The line of our sterile, single-use tubing set ends in a polypropylene male Luer lock. Design the piece that keeps it shut until a gloved user removes it to couple a bag.

From its tip back, the male cone starts 3.96 mm across and grows 0.06 per mm; the lock collar round it has its mouth at 2.2 and its floor at 8.2. Its right-hand, two-start thread climbs 5 a turn, 8 across at the root and 7 at the crest, with crests 0.3 wide and 25° flanks. ISO 80369-7 wants a female mouth of 4.270 to 4.315, a socket at least 7.5 deep and a hub of 6.73 at most.

Closing torque is 100 N mm. It must hold 0.35 bar and a 15 N pull, at 4 to 40 °C. It touches culture liquid, and gets 40 kGy of gamma and an ethanol wipe. We need 20,000 a year; the set may cost 12 euros.

The cone has to seal before the piece bottoms. A 4.29 mouth wedges 5.8 onto it, 0.02 tight. That leaves 2.4 to the collar's floor, 2.2 beyond the cone's tip in the 8 deep socket, and 2.0 between collar and grip.

Two minutes of machining at 60 euros an hour would eat 2 of the 12 euros, so I mould it, in a medical PP that bears gamma and ethanol. One pin forms the socket without a seam, two slides the hub.

The two lugs are flat, 3 wide and 1 thick. The thread climbs 0.6 across that width, so each fills 1.6 of the 1.8 between ridges. A 15 N pull alone bends each with 7.5 × 0.45 / (3 × 1² / 6) = 7 MPa; closing adds to it, so their hold is to be tested.

The 6.5 hub is small for gloves, so it widens to an 11 cup with two ribs, 12.2 across: 100 / 12.2 = 8 N at each. Hollow, its wall is 1.1; solid, it would be about 3.5.

The part in build123d (millimetres):

```python
"""End cap, z from its mouth toward its blind end; on the cone, the mouth sits 5.8 back from the cone's tip."""

from build123d import *

STANDING = (Align.CENTER, Align.CENTER, Align.MIN)
LUER_TAPER = 0.06
CUP_R, CUP_TOP, CUP_WALL, CUP_FLOOR, CUP_RIB_R = 5.5, 10, 1.1, 7.2, 0.7
MOUTH_D = 4.29
SOCKET_L = 8
HUB_R, HUB_L, LUG_D, LUG_W, LUG_T = 3.25, 5.6, 7.78, 3, 1  # Luer lock hub and lugs


def corners(section, *places):
    """The section's corners at these (r, z)."""
    return [section.vertices().sort_by_distance(place)[0] for place in places]


closed = SOCKET_L + CUP_WALL
with BuildPart() as cap:
    with BuildSketch(Plane.XZ) as section:
        Polygon((MOUTH_D / 2, 0), (HUB_R, 0), (HUB_R, HUB_L), (CUP_R, HUB_L), (CUP_R - 0.1, CUP_TOP), (CUP_R - CUP_WALL, CUP_TOP),
                (CUP_R - CUP_WALL - 0.1, CUP_FLOOR), (HUB_R - 0.2, CUP_FLOOR), (HUB_R - 0.3, closed), (0, closed), (0, SOCKET_L),
                ((MOUTH_D - LUER_TAPER * SOCKET_L) / 2, SOCKET_L), align=None)
        fillet(corners(section, (CUP_R, CUP_TOP), (HUB_R, HUB_L), (HUB_R, CUP_FLOOR), (CUP_R - CUP_WALL, CUP_FLOOR)), 0.4)
    revolve(axis=Axis.Z)
    # Two lugs that ride in the lock thread
    with BuildSketch():
        Circle(LUG_D / 2)
        Rectangle(2 * LUG_D, LUG_W, mode=Mode.INTERSECT)
        Circle(HUB_R - 0.5, mode=Mode.SUBTRACT)
    extrude(amount=LUG_T)
    # Two grip ribs
    with Locations((0, 0, HUB_L)), PolarLocations(CUP_R - 0.1, 2, start_angle=90):
        Cone(CUP_RIB_R, CUP_RIB_R - 0.1, CUP_TOP - HUB_L, align=STANDING)

result = cap.part
```
